- Two of these hold a controller case and an air unit off the side of a robot's column, so that air can pass behind.
- Datum: the bar's lower end, at the air unit's underside.
- Gap between cases and column: 12 mm.
- The cases' M5 bolts pass through to threads in the column at heights 15, 73, 106 and 289 mm, all on one vertical line. The column can take further M5 threads, 9 mm deep, anywhere on that line.
- The line lies 10 mm from the column's edge.
- The bar must stay in place when either case is taken off.
- Load: about 3.5 kg of cases on the pair.
- 400 a year.

Loose spacers would fall each time a case comes off, so one bar spans all four bolts on each line. Flat 6061-T6 bar, 12 × 16 mm, gives the gap with no milling on its faces. It is sawn to 299 mm and drilled. At 16 mm wide it ends 2 mm inside the column's edge.

The cases' bolts go through 5.5 mm holes into the column, so the bar is only squeezed. Each bar carries 3.5 × 9.81/2 = 17 N, and strength decides nothing.

Two screws of its own, at 43 and 263 mm, keep it on the column. They sit between the cases' bolts, near the two ends. Their counterbores are 10 mm across and 5.5 mm deep, so the M5 heads lie 0.5 mm under the face and the cases seat flat. The 6.5 mm left beneath take the clamping.

CAD program (build123d, mm):

```python
"""Hanger bar."""

from build123d import *

def pm(half, about=0):
    return (about - half, about + half)


def grid(us, vs):
    return [(u, v) for u in us for v in vs]


def on(face, level, points):
    """Places on a face that looks along +X, -Y and so on, with their z out of it; points give the other two coordinates."""
    k = "XYZ".index(face[1])
    normal = tuple(int(face[0] + "1") * (i == k) for i in range(3))
    return [Plane((*p[:k], level, *p[k:]), x_dir=(0, 1, 0) if k == 0 else (1, 0, 0), z_dir=normal).location for p in points]


CLEAR = {3: 3.4, 4: 4.5, 5: 5.5, 6: 6.6, 8: 9}  # ISO 273 medium
SPOTFACE = {3: 6, 4: 8, 5: 10, 6: 11, 8: 14}
LEG_TOP = 476
CASE_GAP = 12
CONTROLLER_Z = 268
AIR_Z = 177
HANGER_Z = (AIR_Z, LEG_TOP)
HANGER_WIDE = 16
CONTROLLER_MOUNTS, AIR_MOUNTS, HANGER_SCREWS_Z, HANGER_SUNK = (15, 198), (15, 73), (220, 440), 5.5
MOUNTS_Z = [CONTROLLER_Z + z for z in CONTROLLER_MOUNTS] + [AIR_Z + z for z in AIR_MOUNTS]
DOWN = (Align.CENTER, Align.CENTER, Align.MAX)
CUT = Mode.SUBTRACT


def block(xs, ys, zs, mode=Mode.ADD):
    with Locations((sum(xs) / 2, sum(ys) / 2, sum(zs) / 2)):
        Box(abs(xs[1] - xs[0]), abs(ys[1] - ys[0]), abs(zs[1] - zs[0]), mode=mode)


def drill(places, d, deep):
    with Locations(*places):
        Cylinder(d / 2, deep, align=DOWN, mode=CUT)


def clear(places, size, deep, sunk=0):
    """A clearance hole, with a counterbore for a cap screw if sunk."""
    drill(places, CLEAR[size], deep)
    if sunk:
        drill(places, SPOTFACE[size], sunk)


with BuildPart() as bar:
    block((0, CASE_GAP), pm(HANGER_WIDE / 2), (0, HANGER_Z[1] - HANGER_Z[0]))
    clear(on("-X", 0, grid([0], [z - HANGER_Z[0] for z in MOUNTS_Z])), 5, CASE_GAP)
    clear(on("-X", 0, grid([0], [z - HANGER_Z[0] for z in HANGER_SCREWS_Z])), 5, CASE_GAP, HANGER_SUNK)

result = bar.part
```
